This part closes a small gear train on a toy turret's floor and holds its motor. Datum: the turret's axis and the floor's top face, in mm.

Three posts, 10.7 high, take 2.6 mm tapping screws at (-40, 2), (-14.7, 12.3) and (22, 33); they are 5.4 across at the top. Two fixed 2 mm steel pins end 13.0 up, at (-18.8, 27.4) and (-6.0, 32.6); the gears on them end at 9.8 and 10.4. At (-29.8, 17.2) a turning 3 mm shaft needs its upper bearing between 14.7 and 17.7. Below that, its spring is 6.6 across.

The motor is 20.1 across with flats 15.1 apart, at (7.2, 33.4), shaft down, its front face 7.7 up. It has a 6.1 mm front boss, and its flats run at 93° to x. Its back ends 34.2 up, and a stop under the turret's deck, 0.35 above that, keeps it from rising. A battery tray lies 19.8 up over the shaft. Gear forces stay near 12 N. The floor is a separate ABS moulding. 100,000 a year.

The lid is itself the bearing for a steel shaft, so I mould it in acetal, as a 1.8 mm plate at post height.

What settles the shape is how it is placed. The outer posts are 69.3 mm apart, and over that length two mouldings can differ by about 0.3 mm. Two round sockets would bind or drag the gears off centre. The steel pins, only 13.8 mm apart in the middle of the train, place the lid lengthwise in 2.15 mm holes. The outer posts enter sockets 1.5 mm deep that are slotted 0.3 mm each way along the line between them, so they only place it across. Their screw holes are slotted alike.

The motor sinks 12 mm into a pocket with flats, which stop it turning, and its boss centres it in a 6.2 mm hole. Over the clutch a cup clears the spring and carries the 3.15 mm bearing, below the tray. Short bosses hold the gears down with 0.15 mm of play.

The model, in OpenSCAD:

```openscad
// Yaw lid. Carries the upper ends of the yaw train's pins and, sunk in a pocket, its motor. The pins place it lengthwise, and slotted sockets on the two outer posts across.
//
// The origin is on the turret's axis, but heights count from the ground under the toy: the floor's top face lies at z = 139.

$fn = 96;
eps = 0.01;

WALL = 1.8;
DRAFT = 1.0;
FINE_DRAFT = 0.6;

// a pan-head screw for plastics
LARGE_CLEAR = 2.8;
LARGE_BOSS = 5.6;

PIN_PLAY = 0.15;
FINE = 0.6;
COARSE = 0.8;
MOTOR_Z = 8;
PINION_Z = 10;
WHEEL_Z = 36;
CLUTCH_Z = 40;
RING_Z = 96;
WHEEL_T = 2.5;
LONG_PINION = 7.3;
GEAR_PIN_D = 2;
CLUTCH_LEVELS = [5.3, 7.1, 9.5, 10.3, 13, 20.7, 21.7, 24.7];  // ends of teeth, journal, flange, dogs, wheel, spring, collar, shaft
CLUTCH_ROOM = 1.3;
CLUTCH_SHAFT_D = 3;
SPRING_D = 6.6;
FIRST = FINE * (MOTOR_Z + WHEEL_Z) / 2;
MIDDLE = FINE * (PINION_Z + WHEEL_Z) / 2;
SECOND = FINE * (PINION_Z + CLUTCH_Z) / 2;

// size 130
YAW_MOTOR_D = 20.1;
YAW_MOTOR_FLATS = 15.1;
YAW_MOTOR_BOSS = 6.1;

function turn(degrees) = [cos(degrees), sin(degrees)];

function bearing(v) = atan2(v.y, v.x);

// The point ra from a and rb from b, right of the line from a to b.
function meet(a, ra, b, rb) =
    let (d = norm(b - a),
         u = (b - a) / d,
         along = (ra^2 - rb^2 + d^2) / (2 * d))
    a + along * u + sqrt(ra^2 - along^2) * [u.y, -u.x];

YAW_CLUTCH = COARSE * (RING_Z - PINION_Z) / 2 * turn(150);
YAW_GEAR = meet([0, 0], 33.2, YAW_CLUTCH, SECOND);
YAW_LONG_GEAR = meet([0, 0], 33.2, YAW_GEAR, MIDDLE);
YAW_ROTOR = meet([0, 0], 34.2, YAW_LONG_GEAR, FIRST);
YAW_CLUTCH_Z = 132;
YAW_WHEEL_Z = 139.6;
YAW_LID_Z = 149.7;
YAW_MOTOR_Z = 146.7;
YAW_GEAR_Z = YAW_CLUTCH_Z + CLUTCH_LEVELS[4] + CLUTCH_ROOM + WHEEL_T;  // the top of its wheel
YAW_MOTOR_TURN = bearing(YAW_ROTOR - YAW_LONG_GEAR) + 90;
YAW_SCREWS = [[-40, 2], [-14.7, 12.3], [22, 33]];
YAW_SLOT_RUN = 0.3;  // the lid's slots run so far each way, along the line of the outer posts
YAW_SOCKET_H = 1.5;

top = YAW_LID_Z + WALL;
run = YAW_SLOT_RUN * turn(bearing(YAW_SCREWS[2] - YAW_SCREWS[0]));
mouth = YAW_LID_Z - YAW_SOCKET_H;
collar = YAW_CLUTCH_Z + CLUTCH_LEVELS[6];
gears = [[YAW_GEAR, YAW_GEAR_Z],
         [YAW_LONG_GEAR, YAW_WHEEL_Z + WHEEL_T + LONG_PINION]];  // place, top of the gear

// The area inside a band round circles [centre, radius].
module band(circles) {
    hull()
        for (c = circles)
            translate(c[0]) circle(c[1]);
}

// A round boss or core pin, d across at z0 and narrowing toward z1.
module peg(at, d, z0, z1, draft = 0) {
    high = abs(z1 - z0);
    translate([at.x, at.y, z0])
        mirror([0, 0, z1 < z0 ? 1 : 0])
            cylinder(h = high, d1 = d, d2 = d - 2 * high * tan(draft));
}

// A peg drawn out along the line of the outer posts.
module slot(at, d, z0, z1, draft = 0) {
    hull()
        for (side = [-1, 1])
            peg(at + side * run, d, z0, z1, draft);
}

// A chamfer at the mouth of a hole; into is 1 or -1 along z.
module lead_in(at, d, z, into, size = 0.3) {
    peg(at, d + 2 * (size + eps), z - into * eps, z + into * (size + 0.05), 45);
}

// The motor's can, round with two flats, narrowing from z0 toward z1.
module can(grow, z0, z1, draft = FINE_DRAFT) {
    d = YAW_MOTOR_D + 2 * grow;
    half = YAW_MOTOR_FLATS / 2 + grow;
    end = half - abs(z1 - z0) * tan(draft);
    translate(YAW_ROTOR)
        rotate(YAW_MOTOR_TURN)
            intersection() {
                peg([0, 0], d, z0, z1, draft);
                rotate([90, 0, 90])
                    linear_extrude(d + 2, center = true)
                        polygon([[-half, z0], [half, z0], [end, z1], [-end, z1]]);
            }
}

module body() {
    translate([0, 0, YAW_LID_Z])
        linear_extrude(WALL) {
            band([[YAW_SCREWS[0], 3.6], [YAW_SCREWS[1], 3.6], [YAW_GEAR, 12.5], [YAW_CLUTCH, 12]]);
            translate(YAW_LONG_GEAR) circle(d = 25);
            band([[YAW_ROTOR, 7], [YAW_SCREWS[2], 3.6]]);
        }

    // motor's pocket
    hull() {
        can(1.45, top, YAW_MOTOR_Z + 12);
        can(1.45, top, YAW_MOTOR_Z - WALL);
    }

    // spring cup
    peg(YAW_CLUTCH, SPRING_D + 4, YAW_LID_Z + 0.3, collar + 2.6, DRAFT);

    // gear pins
    for (g = gears) {
        peg(g[0], 4.6, YAW_LID_Z + 0.3, top + 2);
        peg(g[0], 4.4, YAW_LID_Z + 0.3, g[1] + 0.15);
    }

    // sockets on the outer posts
    for (i = [0, 2])
        slot(YAW_SCREWS[i], LARGE_BOSS + 2.6, top, mouth, FINE_DRAFT);
}

module cuts() {
    // motor and the boss round its shaft
    can(0.2, YAW_MOTOR_Z + 12 + eps, YAW_MOTOR_Z);
    peg(YAW_ROTOR, YAW_MOTOR_BOSS + 0.1, YAW_MOTOR_Z - WALL - eps, YAW_MOTOR_Z + eps);

    // room for the clutch's spring and the bearing of its shaft
    peg(YAW_CLUTCH, SPRING_D + 1.2, YAW_LID_Z - eps, collar + 0.15, DRAFT);
    peg(YAW_CLUTCH, CLUTCH_SHAFT_D + PIN_PLAY, collar, collar + 3);
    lead_in(YAW_CLUTCH, CLUTCH_SHAFT_D + PIN_PLAY, collar + 0.15, 1);

    // gear pins
    for (g = gears)
        peg(g[0], GEAR_PIN_D + PIN_PLAY, g[1], top + 0.8);

    // sockets and screws
    for (i = [0, 2]) {
        at = YAW_SCREWS[i];
        slot(at, LARGE_BOSS - 0.1, mouth - eps, YAW_LID_Z, FINE_DRAFT);
        slot(at, LARGE_BOSS + 0.5 + 2 * eps, mouth - eps, mouth + 0.35, 45);
        slot(at, LARGE_CLEAR, YAW_LID_Z - eps, top + eps);
    }
    peg(YAW_SCREWS[1], LARGE_CLEAR, YAW_LID_Z - eps, top + eps);
}

difference() {
    body();
    cuts();
}
```
